A 1.59 ± 0.025 mm stainless tube has to be sealed and gripped in a stainless port by one small ring, which must slide freely until it is first tightened. Below the port's face, the ring passes a thread that leaves 3.96 mm clear, then meets a 40° included cone, about 2.1 mm across at 7.9 mm depth. A nut with a flat end, 1.7 mm inside and 3.4 mm outside, pushes from behind with about 630 N; to have enough thread, that end must stop at least 2.5 mm below the face. The joint holds 10 bar of water, alcohols or acetonitrile and is steamed at 121 °C while clamped. We need 2,000 a year.

The joint is steamed under load, where a polymer may creep, so I use 316 stainless and let its nose yield onto the tube.

The cone runs from 2.1 to 3.65 mm over 3.0 mm, 29° included. Against the port's 40° it touches only in a ring at the nose, about 2.15 mm across. The metal there is 1.5 mm² in section, so 630 N means about 420 MPa, enough to make soft 316 yield inwards. A 0.15 mm radius rounds that edge and leaves a flat land of about 0.1 mm at the bore.

The 1.65 mm bore clears the largest tube by 0.035 mm. The length of 4.9 mm stops the nut 3.0 mm inside the port. The back is chamfered to 2.96 mm, so its outer edge lies within the nut's flat end.

It is turned from round bar with bore, cone and back in one chucking, which keeps the sealing ring true to the tube.

CAD program (OpenSCAD, mm):

```openscad
// Ferrule. The nose is at z = 0, which sits 7.9 mm below the port's face; z runs back towards the nut.

$fn = 96;

FERRULE_D = 3.65;
FERRULE_L = 4.9;
FERRULE_NOSE_D = 2.1;
FERRULE_NOSE_R = 0.15;
FERRULE_CONE_L = 3.0;
FERRULE_BACK_L = 0.6;
FERRULE_BACK_ANGLE = 30;
FERRULE_BORE = 1.65;  // a slip fit until it is first tightened

eps = 0.01;

function rise(run, angle) = run * tan(angle);

// The nose is rounded from the flat end face into the cone.
cone_angle = atan((FERRULE_D - FERRULE_NOSE_D) / 2 / FERRULE_CONE_L);
nose_sweep = 90 - cone_angle;
nose_x = FERRULE_NOSE_D / 2 - rise(FERRULE_NOSE_R, nose_sweep / 2);
nose_steps = 24;

FERRULE_OUTLINE = [
    for (i = [0 : nose_steps])
        let (a = -90 + nose_sweep * i / nose_steps)
        [nose_x + FERRULE_NOSE_R * cos(a), FERRULE_NOSE_R * (1 + sin(a))],
    [FERRULE_D / 2, FERRULE_CONE_L],
    [FERRULE_D / 2, FERRULE_L - FERRULE_BACK_L],
    [FERRULE_D / 2 - rise(FERRULE_BACK_L, FERRULE_BACK_ANGLE), FERRULE_L],
];

module ferrule() {
    difference() {
        rotate_extrude()
            polygon(concat([[0, 0]], FERRULE_OUTLINE, [[0, FERRULE_L]]));
        translate([0, 0, -eps])
            cylinder(d = FERRULE_BORE, h = FERRULE_L + 2 * eps);
    }
}

ferrule();
```
